Behind a desk clamp, two screen leads of up to 7 mm have to be led down out of sight, and the user must be able to lay them in with their plugs on and take the cover off by hand. The cover sits on the back of a steel upright 48 mm wide and 5 mm thick, which ends 107 mm below the arm's base in corners of 8 mm radius. Screw heads 11.8 mm across stand 2.75 mm out of its back on the centre line, at two neighbouring places out of 39, 66.5 and 94 mm below the base. A slot 5.5 mm wide, centred 7.5 mm beside the centre line, ends 93.5 mm below the base. Beads stand 0.8 mm out of the back, up to 20.4 mm from the centre line. The jaw leaves the front of the upright free for 7 mm at each edge, but the desk's edge can be pushed right up against it. Yearly need: 60,000.

A shallow ABS tray, 2 mm thick, wraps the upright's back and edges with 0.2 mm of play. Two hooks, 77 to 89 mm below the base, reach round to the front face and overlap it by 0.7 mm. Their barbs have a 22 degree ramp, so they let go at a pull of about 10 N by estimate, half of what four would take. They stand 3 mm in front of the upright, but the jaw, 5 mm thick, keeps a deep desk off them. A second pair near the top would meet the desk's edge first: a clamp pushed home would press the cover off, and with the desk against the upright it could not be put back.

So two tongues hold the top. They stand 4 mm up in the base's hollow underside, in front of its rear rim, with 0.5 mm of play. The user hangs the cover in there and swings its foot in until the hooks snap; to take it off, he or she pulls the foot out first and then lowers the cover.

The leads run in a half-round loop of 20.5 mm inside radius. Above and below it the back is slit, 12.6 mm wide, and with the cover off a lead is laid in through the slits, its plugs still on. The slit also lets the sides spring when the cover is pulled, and it clears the lowest screw head by 0.4 mm each side. The upper heads stand in the open back of the loop.

A 3 mm peg rests in the foot of the upright's slot, so the cover cannot slide down. Short seats hold the tray off the upright's back. The mould reaches the barbs through two slots in the back, which saves slides at this volume.

The model, in FreeCAD:

```python
"""Rear cover."""

import math
import FreeCAD as App
import Part
from FreeCAD import Vector

WALL = 2
PLAY = 0.2
SIDES = (-1, 1)
UPRIGHT_T = 5
UPRIGHT_X = -25
UPRIGHT_W = 48
UPRIGHT_L = 107
UPRIGHT_CORNER = 8
NOTCH_TOP = -39
NOTCH_PITCH = 27.5
NOTCH_LIP = 0.5
CHANNEL_Y = 7.5
NOTCHES = [NOTCH_TOP - i * NOTCH_PITCH for i in range(3)]
COVER_BACK, COVER_LAP, LOOP_R, LOOP_Z, OPEN_TOP, HOOK_Z, HOOK_W = -33.5, 2, 22.5, (-84, -17), -10, -83, 12
TONGUE_Y, TONGUE_W, TONGUE_H = 14, 10, 4  # they hold the cover's top in the base's hollow underside; hooks there would meet the desk
COVER_SLIT, COVER_RAMP = 12.6, 22  # a cord is laid in through the slit, which also lets the sides spring: the hooks let go at about 10 N
BARB = 0.7
RAMP = 30


def tan(angle):
    return math.tan(math.radians(angle))


def prism(points, low, high):
    """Upright prism over (x, y) points, from z = low to z = high."""
    corners = [Vector(x, y, low) for x, y in points]
    return Part.Face(Part.makePolygon(corners + corners[:1])).extrude(Vector(0, 0, high - low))


def outline(corners, x, inset=0):
    """Start, middle, end and centre of each corner's arc, with the sides moved in by inset."""
    points = [Vector(x, y, z) for y, z, _ in corners]
    arcs = []
    for i, point in enumerate(points):
        to_last = (points[i - 1] - point).normalize()
        to_next = (points[(i + 1) % len(points)] - point).normalize()
        inward = (to_last + to_next).normalize()
        half = to_last.getAngle(to_next) / 2
        radius = max(corners[i][2] - inset, 0)
        tip = point + inward * (inset / math.sin(half))
        reach = radius / math.tan(half)
        centre = tip + inward * (radius / math.sin(half))
        arcs.append((tip + to_last * reach, centre - inward * radius, tip + to_next * reach, centre))
    return arcs


def tapered(corners, x, length, taper):
    """Prism along X that narrows by the taper angle, over convex corners (y, z, radius)."""
    near = outline(corners, x)
    far = outline(corners, x + length, abs(length) * tan(taper))
    faces = []
    for arcs in (near, far):
        edges = []
        for i, (start, middle, end, _) in enumerate(arcs):
            edges.append(Part.LineSegment(arcs[i - 1][2], start).toShape())
            if corners[i][2]:
                edges.append(Part.Arc(start, middle, end).toShape())
        faces.append(Part.Face(Part.Wire(edges)))
    for i, (start, _, end, centre) in enumerate(near):
        last = near[i - 1][2]
        faces.append(Part.Face(Part.makePolygon([last, start, far[i][0], far[i - 1][2], last])))
        if corners[i][2]:
            a, b = start - centre, end - centre
            line = Part.LineSegment(start, far[i][0]).toShape()
            faces.append(line.revolve(centre, a.cross(b), math.degrees(a.getAngle(b))))
    return Part.Solid(Part.Shell(faces))


def rectangle(y, z, width, height):
    """Sharp corners of a rectangle centred on (y, z)."""
    w, h = width / 2, height / 2
    return [(y - w, z - h, 0), (y + w, z - h, 0), (y + w, z + h, 0), (y - w, z + h, 0)]


def barb(wall, catch, way=1, ramp=RAMP):
    """Corners (across, along) of a barb over an edge. With a ramp it lets go under a firm pull; without, it must be prised aside."""
    return [(wall + out, catch + way * (0.02 - out * tan(ramp) + land)) for out, land in ((PLAY, 0), (-BARB, 0), (-BARB, 0.5))]


def cable_loop():
    outer, inner = LOOP_R, LOOP_R - WALL
    x = COVER_BACK + 0.5
    wire = Part.Wire([
        Part.Arc(Vector(x, outer, 0), Vector(x - outer, 0, 0), Vector(x, -outer, 0)).toShape(),
        Part.LineSegment(Vector(x, -outer, 0), Vector(x, -inner, 0)).toShape(),
        Part.Arc(Vector(x, -inner, 0), Vector(x - inner, 0, 0), Vector(x, inner, 0)).toShape(),
        Part.LineSegment(Vector(x, inner, 0), Vector(x, outer, 0)).toShape(),
    ])
    return Part.Face(wire).extrude(Vector(0, 0, -UPRIGHT_L))


def loop_ends():
    low, high = LOOP_Z
    side = LOOP_R + 1
    corners = [
        (10, high, 20), (side, high - 7, 0), (side, low + 9.5, 0), (10, low, 20),
        (-10, low, 20), (-side, low + 9.5, 0), (-side, high - 7, 0), (-10, high, 20),
    ]
    return tapered(corners, COVER_BACK + WALL, -30, 1)


def cover_tray(grow, back, taper):
    rim_x, half = UPRIGHT_X - UPRIGHT_T + COVER_LAP, UPRIGHT_W / 2 + PLAY + grow
    low = -UPRIGHT_L - PLAY - grow
    radius = UPRIGHT_CORNER + grow
    corners = [(half, 5, 0), (half, low, radius), (-half, low, radius), (-half, 5, 0)]
    return tapered(corners, rim_x, back - rim_x, taper)


def cover_slit():
    depth, half = 8, COVER_SLIT / 2
    wide = half + depth * tan(1)
    return prism(
        [(COVER_BACK, -half), (COVER_BACK + depth, -wide), (COVER_BACK + depth, wide), (COVER_BACK, half)],
        -UPRIGHT_L - 8,
        0,
    )


COVER_BARB = barb(UPRIGHT_W / 2, UPRIGHT_X, ramp=COVER_RAMP)


def barb_windows():
    """The slots through which the mould forms the rear cover's barbs."""
    root, tip, _ = COVER_BARB
    inner = LOOP_R - WALL - 1
    section = [(inner, COVER_BACK), (root[0] + 0.25, COVER_BACK), root, tip, (inner + 0.2, tip[1])]
    windows = []
    ends = tapered(rectangle(0, HOOK_Z, 80, HOOK_W + 0.4), COVER_BACK, 12, 1.2)
    for side in SIDES:
        window = prism([(x, side * y) for y, x in section], HOOK_Z - HOOK_W, HOOK_Z + HOOK_W)
        windows.append(window.common(ends))
    return windows


inner, face, back = UPRIGHT_W / 2 + PLAY, UPRIGHT_X - UPRIGHT_T, COVER_BACK + WALL
top, bottom, root = OPEN_TOP, HOOK_Z - HOOK_W / 2, LOOP_R - WALL

cover = cover_tray(WALL, COVER_BACK, 1)
cover = cover.cut(Part.makeBox(-COVER_BACK + 2, 60, 10.3, Vector(COVER_BACK - 1, -30, -0.3)))
cover = cover.cut(cover_tray(0, back, 0.6))
cover = cover.cut(Part.makeBox(WALL, 2 * root, top - bottom, Vector(COVER_BACK, -root, bottom)))
cover = cover.cut(cover_slit())
cover = cover.fuse(cable_loop().common(loop_ends()))

hook = [(inner, face + 1), *COVER_BARB, (inner + 0.3, UPRIGHT_X + 3), (inner + WALL - 0.2, UPRIGHT_X + 3), (inner + WALL - 0.05, face + 1)]
for side in SIDES:
    half = HOOK_W / 2 - 0.3
    cover = cover.fuse(prism([(x, side * y) for y, x in hook], HOOK_Z - half, HOOK_Z + half))
    # a tongue in front of the base's rear rim, rooted 3 mm down in the tray's back
    tongue = rectangle(side * TONGUE_Y, (TONGUE_H - 3) / 2, TONGUE_W, TONGUE_H + 3)
    cover = cover.fuse(tapered(tongue, back, -WALL, 1))
    for z in (top - HOOK_W - 5, bottom + HOOK_W + 5):  # seats on the upright's back
        seat = rectangle(side * (root + inner + 1.3) / 2, z, inner - root + 0.7, 1.6)
        cover = cover.fuse(tapered(seat, back, face - back, 1))

# rests in the foot of the upright's slot
cover = cover.fuse(
    Part.makeCone(
        1.5,
        1.5 - 5 * tan(1),
        5,
        Vector(back, CHANNEL_Y + 0.7, NOTCHES[-1] + NOTCH_LIP + 1.7),
        Vector(1, 0, 0),
    )
)
for window in barb_windows():
    cover = cover.cut(window)

result = cover.removeSplitter()
Part.show(result)
```
